The radio pendant of a bed towing robot stands in a recess on top of the machine and must not rattle or fall over while the machine leans 13° or crosses sills. Please design the piece that holds it on each side. The recess is 160 mm wide between two flat steel walls. Each wall is 72.5 mm high above the recess floor. Its flat part is 43.5 mm long, between a bend at the open rear edge and one at the front. The pendant is 149 mm wide, 46 mm deep and 89 mm high, weighs about 0.3 kg, and stands centred on the recess floor. A porter pulls it out upwards with one hand, many times a day, so about 20 N is the most it should take. Indoor use. We need 200 a year, two per machine.

Centred, the pendant leaves (160 − 149) / 2 = 5.5 mm on each side. A soft pad thicker than this gap grips without any latch. I take 8 mm foam: the pendant squeezes it by 2.5 mm, about a third, which also takes up small errors in the recess.

At roughly 10 kPa over some 2,100 mm² of contact, each pad presses with about 20 N. With a friction of 0.5 on both sides, the pendant comes out at about 24 N, its own weight included. That is slightly too much, so a somewhat softer foam should be tried.

The pad is a plain rectangle of 43.5 × 70 mm, cut from sheet, with 1 mm corners. Its length fills the flat part of the wall, so that it doesn't lift at the bends. Its height leaves 2 mm free at the floor and 0.5 mm below the wall's top edge.

CAD program (CadQuery, mm):

```python
"""Holster pad, lying flat: x runs forward along the wall, y up it, with the recess floor at y = 414, and z is the thickness. The pendant squeezes it by a third."""

import cadquery as cq

DECK_Z = 414
TOP_Z = 488
SKIN = 1.5
TOWER_X = 15
RECESS_X = 66
FOAM_T = 8

HOLSTER_X = TOWER_X + SKIN
u = (HOLSTER_X + 4, RECESS_X - 2)
v = (DECK_Z + 2, TOP_Z - 2)

result = (
    cq.Workplane("XY")
    .box(u[1] - u[0], v[1] - v[0], FOAM_T, centered=False)
    .edges("|Z")
    .fillet(1)
    .translate((u[0], v[0], 0))
)
```
